What keeps the front wheel's axle in its fork? That is this part's job, once at each end.

The fork's plates are 2 mm thick, with outer faces 28 mm apart and an 8 mm hole in each. The axle is 5 mm across and 49 mm long, centred between the plates. Each end has a flat 10 mm long, 4.5 mm over. The axle is much smaller than the fork's hole, so this part must also centre it there.

One end may carry 5.5 N across the axle, and a turn pushes about 2 N along it. Nothing may reach inside the plates, where the wheel runs. Pupils remove the wheel with a small hexagon key, so the fixing must survive repeated use. We need 4,000 a year, for dry indoor use.

The collar sits outside the plate, and a spigot on it fills the hole. The spigot is 7.7 mm across and 1.7 mm long, so it stays inside the 2 mm plate. It carries 5.5 N on 7.7 × 1.7 mm, about 0.4 MPa, which PA6 takes easily.

The body is 18 mm across and 9.5 mm long, with a bore of 5.2 mm at its outer end. It is cored from the fork's side to walls of about 2 to 2.5 mm, to avoid sinks.

A lug on one side holds an M3 brass insert, because a thread in nylon would wear out with repeated use. A set screw runs through it to the axle's flat, 4.5 mm from the plate, where the flat covers its whole tip. A side pin in the mould forms that hole. The screw's reaction pushes the insert outward, so it should only be run up snugly; the flat keeps the collar from turning on the axle.

The model, in CadQuery:

```python
"""Axle collar."""

import cadquery as cq

PILOT_D = 7.7  # spigots that sit in a large hole
PILOT_H = 1.7
ROOT_R = 0.6  # inside corners of the mouldings
COLLAR_D, COLLAR_L, COLLAR_BORE = 18, 9.5, 5.2
COLLAR_RECESS_D, COLLAR_RECESS = 9, 1
COLLAR_LUG_W, COLLAR_LUG_R, COLLAR_SCREW_Z = 7.6, 9.8, 4.5
COLLAR_WALL = 2
INSERT_D, INSERT_L = 4, 4  # M3 heat-set insert
M3_CLEAR = 3.3
COLLAR_ROOM_H = COLLAR_L - COLLAR_WALL - COLLAR_RECESS / 2

room_profile = (
    cq.Sketch()
    .circle(COLLAR_D / 2 - COLLAR_WALL)
    .circle(COLLAR_RECESS_D / 2, mode="s")
    .push([(COLLAR_D / 2, 0)])
    .rect(COLLAR_D, COLLAR_LUG_W, mode="s")
)
room = (  # cored from the fork's side
    cq.Workplane("XY")
    .placeSketch(room_profile)
    .extrude(COLLAR_ROOM_H, taper=1)
    .faces(">Z")
    .edges()
    .fillet(ROOT_R)
)

lug = (
    cq.Workplane("XY")
    .center(COLLAR_LUG_R / 2, 0)
    .rect(COLLAR_LUG_R, COLLAR_LUG_W)
    .extrude(COLLAR_L - 1.4, taper=1)
)
pilot = (  # a bush in the fork's hole
    cq.Workplane("XY")
    .circle(PILOT_D / 2)
    .extrude(-PILOT_H)
    .faces("<Z")
    .edges()
    .chamfer(0.3)
)
bore = (
    cq.Workplane("XZ")
    .polyline(
        [
            (0, -PILOT_H),
            (COLLAR_BORE / 2 + 0.11, -PILOT_H),
            (COLLAR_BORE / 2, COLLAR_L),
            (0, COLLAR_L),
        ]
    )
    .close()
    .revolve(360, (0, 0), (0, 1))
)

collar = (
    cq.Workplane("XZ")
    .polyline([(0, 0), (COLLAR_D / 2, 0), (COLLAR_D / 2 - 0.15, COLLAR_L), (0, COLLAR_L)])
    .close()
    .revolve(360, (0, 0), (0, 1))
    .faces(">Z")
    .edges()
    .fillet(0.6)
    .union(lug)
    .cut(room)
    .union(pilot)
    .copyWorkplane(cq.Workplane("XY", origin=(0, 0, COLLAR_L)))
    .hole(COLLAR_RECESS_D, COLLAR_RECESS)
    .cut(bore)
    .copyWorkplane(cq.Workplane("YZ", origin=(COLLAR_LUG_R, 0, COLLAR_SCREW_Z)))
    .cboreHole(M3_CLEAR, INSERT_D, INSERT_L + 0.3, COLLAR_LUG_R)
)

result = collar
```
